Every pallet truck of a series of 500 a year must show its rated load, mass, voltage and serial number where a person standing beside it can read them. The place is a flat, powder-coated steel slope on the truck's shoulder, with 180 x 160 mm free between an emergency stop button and a lifting hole. Sleeves and cleaning rags brush over it in a dry hall. It carries no load, and the 10 mm steel behind it is closed to tools once the truck is built.

The job is to stay legible and to stay on. A plain rectangle of 100 x 80 mm gives room for the data and leaves a margin all round in the free field. It is cut by laser from 1 mm aluminium 5052, which lies flat on the slope, and is tumbled and anodised, so its face resists rubbing and does not rust.

It has no holes. It is glued to the paint, because screws or rivets would mean drilling the steel behind it and breaking the coating. The corners are rounded to 4 mm, so that a sleeve or rag doesn't catch and peel them up. The whole face remains free for marking.

CAD program (CadQuery, mm):

```python
"""Rating plate."""

import cadquery as cq

RATING_PLATE, RATING_PLATE_T = (100, 80), 1

result = (
    cq.Workplane("XY")
    .rect(*RATING_PLATE)
    .extrude(RATING_PLATE_T)
    .edges("|Z")
    .fillet(4)
)
```
